Behind a robot's steel leg column hangs a thin formed cover. One piece has to tie the cover's lower part to the column and keep its distance when somebody knocks against it.

- Datum: the column's flat rear face, midway between two M4 threads 30 mm apart on a level line. The wall there is 4 mm thick.
- The cover is 3 mm ABS. Its inner face is about 46 mm behind the datum, 43.5 mm at 8 mm lower and 48 mm at 8 mm higher.
- The cover has two 8 mm holes in line with the threads. M4 cap screws with 7 mm heads enter through them.
- The piece leaves with the cover when the screws are out.
- Push on the cover: 50 N.
- Indoors, one per robot, 100 robots a year.

Tightening screws across a 46 mm gap would pull a 3 mm shell inward, so the block has to take the clamping itself. I print it in ABS: the sloping rear face costs nothing extra that way, and it bonds to the ABS cover with a 0.1 mm glue gap.

Seen from behind it is two 8 mm radii around the screws, joined into one pad 46 wide and 16 high. That keeps both holes in one piece and stops the cover from turning about a single screw.

The 4.5 mm holes run 34 mm from the column to the seats of the heads, and 8 mm bores lead from there to the cover's holes. An M4 × 40 screw therefore reaches 6 mm past the block, through the full 4 mm of thread. The clamping force stays between head and column, and the cover only hangs on the block. A push goes directly into the column.

CAD program (CadQuery, mm):

```python
"""Knee block. X points forward and Z up from an origin on the floor; the datum between the two threads is at (-30, 0, 570). THIGH is the cover's outside."""

from math import cos, hypot, pi, radians, sin, tan
import cadquery as cq

FORMED_WALL = 3
GLUE_GAP = 0.1
THIGH = [(495, -58, 38, 72, 20, 20), (530, -68, 48, 86, 20, 20), (560, -76, 62, 99, 22, 22), (620, -92, 90, 132, 26, 26), (700, -103, 103, 158, 26, 26),
         (765, -101, 100, 162, 26, 26), (825, -88, 86, 145, 22, 26), (872, -73, 62, 107, 10, 16), (892, -64, 48, 88, 10, 12)]
LEG_CROWN = 0.55  # all round the leg, THIGH has four crowned faces that meet in soft creases; the cover is its rear half
FORM_DRAFT = 3
THIGH_SCREW_Y, THIGH_SCREWS = 15, (570, 40)  # z and length
COLUMN = 60
CLEAR = {4: 4.5}


def even(rows, count):
    """Rows at even steps, on curves through the given ones that never overshoot."""
    steps = [hypot(b[0] - a[0], max(abs(v - u) for u, v in zip(a[1:4], b[1:4]))) for a, b in zip(rows, rows[1:])]
    rates = [[(v - u) / h for u, v in zip(a, b)] for a, b, h in zip(rows, rows[1:], steps)]
    slopes = [rates[0], *([2 * p * q / (p + q) if p * q > 0 else 0 for p, q in zip(a, b)] for a, b in zip(rates, rates[1:])), rates[-1]]
    for i in range(count):
        s, k = i * sum(steps) / (count - 1), 0
        while k < len(steps) - 1 and s > steps[k]:
            s, k = s - steps[k], k + 1
        t, h = s / steps[k], steps[k]
        yield [(1 + 2 * t) * (1 - t) ** 2 * a + t * (1 - t) ** 2 * h * p + t * t * (3 - 2 * t) * b + t * t * (t - 1) * h * q
               for a, b, p, q in zip(rows[k], rows[k + 1], slopes[k], slopes[k + 1])]


def section(row, crown, around, draft):
    """The points of one row's outline, starting at the back. draft narrows it toward -X."""
    z, back, front, half, n_back, n_front = row
    for k in range(around):
        c, s = -cos(2 * pi * k / around), -sin(2 * pi * k / around)
        n, depth = (n_front, front) if c > 0 else (n_back, -back)
        r = (((c * c + crown * s * s) ** (n / 2) + (crown * c * c + s * s) ** (n / 2)) / (1 + crown ** (n / 2))) ** (-1 / n)
        x = depth * r * c
        yield cq.Vector(x, half * r * s * (1 + tan(radians(draft)) * x / half), z)


def room(rows, wall, crown, count, around, draft):
    """The room inside a smooth wall through rows, which runs past both open ends."""
    outside = [list(section(row, crown, around, draft)) for row in even(rows, count)]

    def normal(i, k):
        along = outside[i][(k + 1) % around] - outside[i][k - 1]
        up = outside[min(i + 1, count - 1)][k] - outside[max(i - 1, 0)][k]
        return along.cross(up).normalized()

    rings = [[p - normal(i, k) * wall for k, p in enumerate(ring)] for i, ring in enumerate(outside)]
    for end, near, way in ((0, 1, -1), (-1, -2, 1)):
        z = rows[end][0] + way
        rings[end] = [p + (p - q) * ((z - p.z) / (p.z - q.z)) for p, q in zip(rings[end], rings[near])]
    wires = [cq.Wire.assembleEdges([cq.Edge.makeSpline(ring, periodic=True, parameters=list(range(around + 1)))]) for ring in rings]
    return cq.Workplane(obj=cq.Solid.makeLoft(wires))


z, length = THIGH_SCREWS
seat = -(COLUMN / 2 + length - 6)
screws = [(-THIGH_SCREW_Y, 0), (THIGH_SCREW_Y, 0)]

thigh_form = room(THIGH, FORMED_WALL, LEG_CROWN, 18, 48, FORM_DRAFT).translate((GLUE_GAP, 0, 0))

# Screw holes, counterbored from outside down to the seats of the heads
heads = cq.Workplane("YZ", origin=(seat, 0, z)).pushPoints(screws).circle(8 / 2).extrude(-90)
shanks = cq.Workplane("YZ", origin=(seat, 0, z)).pushPoints(screws).circle(CLEAR[4] / 2).extrude(70)

result = (
    cq.Workplane("YZ", origin=(-COLUMN / 2, 0, z))
    .slot2D(2 * THIGH_SCREW_Y + 16, 16)
    .extrude(-(110 - COLUMN / 2))
    .intersect(thigh_form)
    .cut(heads)
    .cut(shanks)
)
```
